- Joins a drone's landing leg to the skid it stands on.
- Datum: the crossing of the two axes, which meet at a right angle.
- Both are aluminium tubes, 18 mm outside. The skid runs through; the leg's end stops 19 mm from the datum.
- Worst landing: 406 N upward from the skid, 22 degrees off the leg's axis.
- Neither tube may turn or slide, and a depot must be able to replace either one with hand tools.
- Stubble, mud and crop chemicals.
- 12,000 a year.

Both tubes need a firm grip that can be undone, without holes that would weaken them. One moulding in glass-filled nylon has a 32 mm sleeve for the skid and a collar for the leg that reaches 42 mm up. The leg stands on the floor of its socket, so the landing push along it, 406 N x cos 22° = 376 N, goes into the material between the two tubes and not into the clamp. The rest, 406 N x sin 22° = 152 N, pushes across the leg and square to the slit, and that the clamp must carry. Levered about the leg's end, it pulls the two ear screws, 16 mm higher, with 152 N x 19 / 16 = about 180 N together, which is little for two M3 screws.

A single slit in the plane of both axes opens the leg's collar on two sides and the upper half of the skid's sleeve. Three M3 screws close it. Two sit in ears beside the leg at 35 mm. The third passes at 14 mm, in the space between skid and leg end, and tightens the skid.

The core that forms the leg's socket also carries the blade for the slit, so nothing is sawn afterwards.

CAD program (CadQuery, mm):

```python
"""Skid tee."""

import math
import cadquery as cq

DRAFT = 1
LEAD_IN = 0.6
CLEAR = {3: 3.4, 4: 4.5, 5: 5.5}  # clearance holes, ISO 273 medium
LEG_D = 18
LEG_START = 19
COLLAR_D = 24
SLIT = 1.6
EAR_R = 14
EAR_HALF = 6
TEE_L = 42
TEE_HALF = 16
TEE_EAR_Z = 35
TEE_SCREW_Z = 14


def tan(degrees):
    return math.tan(math.radians(degrees))


def turned(profile, plane="XZ"):
    """A solid of revolution from (radius, station) corners, about the plane's local y axis."""
    return cq.Workplane(plane).polyline(profile).close().revolve(360, (0, 0, 0), (0, 1, 0))


def pad(length, width, root, top, draft=DRAFT):
    """A rib or pad along Z that has its size at the top and widens toward the root."""
    grow = abs(top - root) * tan(draft)
    return (
        cq.Workplane("XY", origin=(0, 0, root))
        .rect(length + 2 * grow, width + 2 * grow)
        .workplane(offset=top - root)
        .rect(length, width)
        .loft(ruled=True)
    )


def socket_bore(d, floor, mouth, plane="XZ"):
    """A blind bore with a lead-in at its mouth."""
    lead = math.copysign(LEAD_IN, mouth - floor)
    return turned([(0, floor), (d / 2, floor), (d / 2, mouth - lead), (d / 2 + LEAD_IN, mouth), (0, mouth)], plane)


def clamp_ear():
    """A screw boss across a collar's slit, tied to the collar; the collar's axis is Z and the slit lies toward +X."""
    return (
        cq.Workplane("XZ")
        .center(EAR_R - 4, 0)
        .slot2D(8 + 9, 9)
        .extrude(EAR_HALF, taper=DRAFT)
        .mirror("XZ", union=True)
    )


def ear_hole():
    """The screw's hole in an ear, with room for head and nut."""
    return turned([(0, -15), (3.7, -15), (3.5, -EAR_HALF), (CLEAR[3] / 2, -EAR_HALF), (CLEAR[3] / 2, EAR_HALF), (3.5, EAR_HALF), (3.7, 15), (0, 15)], "XY")


tee = (
    cq.Workplane("YZ", origin=(-TEE_HALF, 0, 0))
    .circle((COLLAR_D + 1) / 2)
    .extrude(2 * TEE_HALF)
    .union(cq.Workplane("XY").circle(COLLAR_D / 2).extrude(TEE_L))
)

for turn in (0, 180):
    tee = tee.union(clamp_ear().rotate((0, 0, 0), (0, 0, 1), turn).translate((0, 0, TEE_EAR_Z)))
for x in (-EAR_R, EAR_R):
    tee = tee.cut(ear_hole().translate((x, 0, TEE_EAR_Z)))

nut_pocket = (
    cq.Workplane("XZ", origin=(0, 15, TEE_SCREW_Z))
    .polygon(6, 2 * 3.5)
    .workplane(offset=15 - EAR_HALF)
    .polygon(6, 2 * 3.3)
    .loft(ruled=True)
)
head_pocket = (
    cq.Workplane("XZ", origin=(0, -EAR_HALF, TEE_SCREW_Z))
    .circle(7 / 2)
    .extrude(15 - EAR_HALF, taper=-DRAFT)
)
screw_hole = (
    cq.Workplane("XZ", origin=(0, EAR_HALF, TEE_SCREW_Z))
    .circle(CLEAR[3] / 2)
    .extrude(2 * EAR_HALF)
)
tee = tee.cut(nut_pocket).cut(head_pocket).cut(screw_hole)

for x in (-7.3, 7.3):
    for turn in (-90, 90):
        window = pad(3.6, 4.6, COLLAR_D / 2, 3).rotate((0, 0, 0), (1, 0, 0), turn)
        tee = tee.cut(window.translate((x, 0, TEE_SCREW_Z)))

tee = tee.cut(socket_bore(LEG_D, LEG_START, TEE_L))
for end in (-TEE_HALF, TEE_HALF):
    tee = tee.cut(socket_bore(LEG_D, 0, end, "YX"))
tee = tee.cut(pad(50, SLIT - 0.4, TEE_L, 0, 0.5))

result = tee
```
